- Job: the long member of a drone's folding arm, between hinge casting and motor mount. One part must serve the front and rear arms of the left side.
- Datum: the hinge face; x outward along the arm, z up in flight.
- Hinge socket: bore 50.2 mm, from x 6 to x 81. An M5 bolt crosses at x 56, 18° off vertical, its upper end leaning right when looking outward.
- Motor mount socket: bore 50.2 mm, from x 535 to x 610. A horizontal M5 bolt crosses at x 570.
- Power leads run inside; keep 44 mm clear.
- Load: 183 N upward at x 730. The tip may bend 8 mm.
- Mass: at most 0.4 kg. Within that, cost matters more than grams.
- Needed: 40,000 a year.

The worst free section is at the hinge socket's mouth, where the moment is 183 × 0.649 = 119 N m. A 50 mm tube with a 1.2 mm wall has a section modulus of 2,192 mm³, so the stress is 54 MPa. The tip bends about 4 mm, half of what is allowed.

Carbon tube of the same size would save about 0.13 kg. As cost comes first, I use drawn 6061-T6. The tube weighs 0.30 kg and needs only sawing and cross-drilling.

It is 604 mm long and fills both sockets to their floors. The 0.2 mm on diameter takes the drawing tolerance and a film of adhesive. The 47.6 mm bore leaves ample room for the leads.

Both bolts get 5.1 mm holes. The inner pair is turned 18° from vertical, on a line that suits front and rear hinges alike, so one drilling jig covers the left side.

The model, in CadQuery:

```python
"""Left tube. Here x = 0 is the rotor axis; add 730 to get x from the hinge face."""

import math
import cadquery as cq

LONG_ARM = 730  # joint face to rotor axis
FOLD_ROLL = 18  # front arms fold upward, rear arms downward
TUBE_D, TUBE_WALL = 50, 1.2
ROOT_FLOOR = 6
ROOT_BOLT_X = 56
TUBE_END = -120
MOUNT_BOLT_X = -160
BOLT_HOLE_D = 5.1


def polar(r, angle):
    return r * math.cos(math.radians(angle)), r * math.sin(math.radians(angle))


def bolt_hole(x, angle):
    """A hole across the whole tube, at an angle from Y about the tube's axis."""
    plane = cq.Plane(origin=(x, 0, 0), xDir=(1, 0, 0), normal=(0, *polar(1, angle)))
    return cq.Workplane(plane).circle(BOLT_HOLE_D / 2).extrude(TUBE_D / 2 + 1, both=True)


tube_length = LONG_ARM + TUBE_END - ROOT_FLOOR

tube = (
    cq.Workplane("YZ", origin=(TUBE_END, 0, 0))
    .circle(TUBE_D / 2)
    .circle(TUBE_D / 2 - TUBE_WALL)
    .extrude(-tube_length)
    .cut(bolt_hole(ROOT_BOLT_X - LONG_ARM, 90 + FOLD_ROLL))
    .cut(bolt_hole(MOUNT_BOLT_X, 0))
)

result = tube
```
